This is the moving table of a linear module, carrying an 88 kg tool and its own drive. Datum: underside, midway between four guide blocks; x along, z up.

The blocks are 34 wide, centred at x ±40, y ±38.5, each with four M4 threads on a 26 square. The tool plate takes M6 at x ±35 and ±61, y ±60, and 6 mm dowels at x 0, y ±60.

A round reducer, 60 diameter, stands upright through the table at x 103, y 5. Its seat plate, which runs from x 71 to 135, hangs below on four M4 screws on a 52 square and must slide 0.5 either way in y. The seat's rib, 40 × 8 × 7 high, stands up at y 44 to 52; from the +y side at z 4, M4 screws at x 91 and 115 push it and an M3 at x 103 pulls it.

On the +y side, a sensor flag takes M3 at x ±25, z 15.5, and a cable arm M4 at x 120 and 134, z 20. Bumpers strike either end at y ±15, z 6.5, with 8.7 kN in all. Width: 135 at most.

Tool plate, blocks and side fittings all want long parallel faces, so I extrude the table in 6061-T6, saw it, and mill its ends and the faces where it mates. It is 210 mm long and 132 mm wide.

Two ledges, 11 mm wide and 28.5 mm high, carry the tool plate. Between them the deck is 9.5 mm thick, enough to sink the block screws' heads. The middle is 12 mm thick, where the bumpers strike. At the drive's end the reducer's hole leaves a web of only 6.25 mm behind that face, so a full collision there has to be tested.

A spine 4.5 mm deep fits between the blocks. It bears on those at −y and stands 0.3 mm clear of the others, so one rail alone sets the table's direction. It stops at x 71 to let the seat slide.

The reducer's hole is 61.5 mm, which leaves 0.75 mm all round for 0.5 mm of adjustment. The seat's screws pass through slots, and its rib stands in a pocket behind a 12 mm wall that holds the adjusting screws. Outer edges are broken by 0.4 mm for the fitters' hands.

The model, in CadQuery:

```python
"""Carriage."""

import cadquery as cq

PITCH = {2: 0.4, 2.5: 0.45, 3: 0.5, 4: 0.7, 5: 0.8, 6: 1.0}
CLEAR = {2: 2.4, 3: 3.4, 4: 4.5, 5: 5.5, 6: 6.6}
CBORE = {4: 8, 5: 9.5}
LEAD_IN, REAM_RUN_OUT = 0.5, 0.6
RAIL_Y = 38.5
BLOCK_W = 34
BLOCK_HOLES = 26
BLOCK_PITCH = 80
MODULE = 1
RACK_W = 15
RACK_BACK_Y = -25
PINION_TEETH = 32
PINION_R = MODULE * PINION_TEETH / 2
CARRIAGE_L, CARRIAGE_W, CARRIAGE_H, LOAD_FROM_END = 210, 132, 28.5, 70
LEDGE_W, LEDGE_CHAMFER, DECK_H, CROWN_H, CROWN_W, SPINE_H = 11, 1, 9.5, 12, 62, 4.5
SPINE_W, SPINE_PLAY = 2 * RAIL_Y - BLOCK_W, 0.3
LOAD_Y, LOAD_X, LOAD_THREAD, LOAD_DOWEL_D, LOAD_DOWEL_DEPTH = 60, (-61, -35, 35, 61), 12, 6, 10
BLOCK_CBORE_Z = 5
EDGE_BREAK = 0.4  # it runs out in inside corners
DRIVE_X, REDUCER_HOLE_D = 103, 61.5
DRIVE_Y = RACK_BACK_Y + RACK_W - MODULE + PINION_R
SIDE_HOLE_Z, FLAG_HOLES = 15.5, 50
BLOCK_SCREWS = [(bx * BLOCK_PITCH / 2 + hx * BLOCK_HOLES / 2, by * RAIL_Y + hy * BLOCK_HOLES / 2)
                for by in (-1, 1) for hy in (-1, 1) for bx in (-1, 1) for hx in (-1, 1)]
SEAT_W = 64
SEAT_HOLES = 52
SEAT_SLIDE = 1
SEAT_CBORE_Z = 7.5
RIB_Y = 39
RIB_T = 8
POCKET_L, POCKET_W, POCKET_H, POCKET_R = 48, 12, 7.5, 3.5
JACK_X = 12
JACK_Z = 4
SEAT_SCREWS = [(sx * SEAT_HOLES / 2, sy * SEAT_HOLES / 2) for sx, sy in ((-1, -1), (1, -1), (1, 1), (-1, 1))]
CARRIAGE_X0, CARRIAGE_X1 = -LOAD_FROM_END, CARRIAGE_L - LOAD_FROM_END
ARM_HOLES_X = (120, 134)
ARM_HOLE_Z = 20


def both_sides(half):
    """The corners of a symmetric outline, from those of its right half, bottom to top."""
    return half + [(-u, v) for u, v in reversed(half)]


def core_d(d):
    return round(d - PITCH[d], 2)


def core_depth(d, depth):
    return depth + 3 * PITCH[d]


def turned(profile):
    """A solid of revolution about z, from its corners (radius, z)."""
    return cq.Workplane("XZ").polyline(profile).close().revolve(360, (0, 0), (0, 1)).val()


def stepped_hole(d, depth, lead_in, end_d, end_depth):
    """A hole under z = 0 that goes on with a smaller diameter."""
    return turned([(0, 0), (d / 2 + lead_in, 0), (d / 2, -lead_in), (d / 2, -depth),
                   (end_d / 2, -depth), (end_d / 2, -end_depth), (0, -end_depth)])


def tap_hole(d, depth, lead_in):
    """A blind thread under z = 0, with the run-out of its core drill."""
    return stepped_hole(d, depth, lead_in, core_d(d), core_depth(d, depth))


def bore(d, depth, lead_in):
    """A plain hole under z = 0, with a chamfer at its mouth."""
    return turned([(0, 0), (d / 2 + lead_in, 0), (d / 2, -lead_in), (d / 2, -depth), (0, -depth)])


def dowel_hole(d, depth, lead_in):
    """A blind reamed hole under z = 0, with the run-out of its drill."""
    return stepped_hole(d, depth, lead_in, d - 0.2, depth + REAM_RUN_OUT)


M3_THREAD = 7


def carriage_corners():
    """The carriage across its length."""
    side, inner = CARRIAGE_W / 2, CARRIAGE_W / 2 - LEDGE_W
    corners = both_sides([(SPINE_W / 2, -SPINE_H), (SPINE_W / 2, 0), (side, 0), (side, CARRIAGE_H),
                          (inner, CARRIAGE_H), (inner, DECK_H), (CROWN_W / 2, DECK_H), (CROWN_W / 2, CROWN_H)])
    # The spine bears on the blocks at -y, and stands clear of the others
    return [(y - SPINE_PLAY, z) for y, z in corners[:2]] + corners[2:]


def rib_pocket():
    return (
        cq.Workplane("XY", origin=(DRIVE_X, DRIVE_Y + RIB_Y + RIB_T / 2, 0))
        .rect(POCKET_L, POCKET_W)
        .extrude(POCKET_H)
        .edges("|Z")
        .fillet(POCKET_R)
    )


SPINE_END_X = DRIVE_X - SEAT_W / 2
LOAD_HOLES = [(x, side * LOAD_Y) for side in (-1, 1) for x in LOAD_X]
SEAT_SLOTS = [(DRIVE_X + x, DRIVE_Y + y) for x, y in SEAT_SCREWS]
JACK_WALL = CARRIAGE_W / 2 - (DRIVE_Y + RIB_Y + RIB_T / 2 + POCKET_W / 2)


def hand_edge(edge):
    """Whether an edge is along the ledges and the sides, round an end, or at the spine's end."""
    x, y, z = edge.Center().toTuple()
    along = abs(y) > RAIL_Y and min(abs(z), abs(z - CARRIAGE_H)) < 1e-3
    round_end = min(abs(x - CARRIAGE_X0), abs(x - CARRIAGE_X1)) < 1e-3
    spine_end = abs(x - SPINE_END_X) < 1e-3 and z < -1e-3
    return along or round_end or spine_end


carriage = (
    cq.Workplane("YZ", origin=(CARRIAGE_X0, 0, 0))
    .polyline(carriage_corners())
    .close()
    .extrude(CARRIAGE_L)
    .edges("|X and <Z")
    .fillet(1.5)
    .edges("|X")
    .edges(cq.selectors.BoxSelector((CARRIAGE_X0, -CARRIAGE_W / 2 + 1, DECK_H - 1),
                                    (CARRIAGE_X1, CARRIAGE_W / 2 - 1, CROWN_H + 1)))
    .fillet(0.5)
)

# The spine ends where the reducer seat slides
carriage = carriage.cut(
    cq.Workplane("XY", origin=(SPINE_END_X, 0, -SPINE_H))
    .box(CARRIAGE_L, CARRIAGE_W, SPINE_H, centered=(False, True, False))
)

# The edges that a hand meets are broken: along the ledges and the sides, round both ends, at the spine's end and the pocket's mouth
carriage = carriage.edges().filter(hand_edge).chamfer(EDGE_BREAK)
carriage = carriage.cut(
    cq.Workplane("XZ")
    .pushPoints([(CARRIAGE_X0, CARRIAGE_H), (CARRIAGE_X1, CARRIAGE_H)])
    .polygon(4, 2 * LEDGE_CHAMFER)
    .extrude(CARRIAGE_W / 2, both=True)
)
pocket_y = DRIVE_Y + RIB_Y + RIB_T / 2
carriage = (
    carriage.cut(rib_pocket())
    .edges(cq.selectors.BoxSelector((DRIVE_X - POCKET_L / 2 - 0.1, pocket_y - POCKET_W / 2 - 0.1, -0.1),
                                    (DRIVE_X + POCKET_L / 2 + 0.1, pocket_y + POCKET_W / 2 + 0.1, 0.1)))
    .chamfer(EDGE_BREAK)
)

carriage = carriage.cut(
    cq.Workplane("XY", origin=(DRIVE_X, DRIVE_Y, CROWN_H))
    .pushPoints([(0, 0)])
    .eachpoint(bore(REDUCER_HOLE_D, CROWN_H, LEAD_IN), True)
)
for width, floor in ((CLEAR[4], 0), (CBORE[4], SEAT_CBORE_Z)):
    carriage = carriage.cut(
        cq.Workplane("XY", origin=(0, 0, floor))
        .pushPoints(SEAT_SLOTS)
        .slot2D(SEAT_SLIDE + width, width, 90)
        .extrude(CROWN_H)
    )

top = cq.Workplane("XY", origin=(0, 0, CARRIAGE_H))
carriage = (
    carriage.copyWorkplane(top)
    .pushPoints(BLOCK_SCREWS)
    .cboreHole(CLEAR[4], CBORE[4], CARRIAGE_H - BLOCK_CBORE_Z, CARRIAGE_H)
)

# Load face: 8 x M6 and two 6 H7 dowel holes
carriage = carriage.cut(top.pushPoints(LOAD_HOLES).eachpoint(tap_hole(6, LOAD_THREAD, EDGE_BREAK), True))
carriage = carriage.cut(
    top.pushPoints([(0, side * LOAD_Y) for side in (-1, 1)])
    .eachpoint(dowel_hole(LOAD_DOWEL_D, LOAD_DOWEL_DEPTH, LEAD_IN), True)
)

# The side at +y has z as its first axis, the side at -y has x
left = cq.Workplane("ZX", origin=(0, CARRIAGE_W / 2, 0))
right = cq.Workplane("XZ", origin=(0, -CARRIAGE_W / 2, 0))
flag_hole = tap_hole(3, M3_THREAD + 0.5, EDGE_BREAK)
flag_x = (-FLAG_HOLES / 2, FLAG_HOLES / 2)
carriage = (
    carriage
    .cut(right.pushPoints([(x, SIDE_HOLE_Z) for x in flag_x]).eachpoint(flag_hole, True))
    .cut(left.pushPoints([(SIDE_HOLE_Z, x) for x in flag_x]).eachpoint(flag_hole, True))
    .cut(left.pushPoints([(ARM_HOLE_Z, x) for x in ARM_HOLES_X]).eachpoint(bore(4, LEDGE_W, EDGE_BREAK), True))
    .cut(left.pushPoints([(JACK_Z, DRIVE_X + side * JACK_X) for side in (-1, 1)])
         .eachpoint(bore(4, JACK_WALL, EDGE_BREAK), True))
    .cut(left.pushPoints([(JACK_Z, DRIVE_X)]).eachpoint(bore(CLEAR[3], JACK_WALL, EDGE_BREAK), True))
)

result = carriage
```
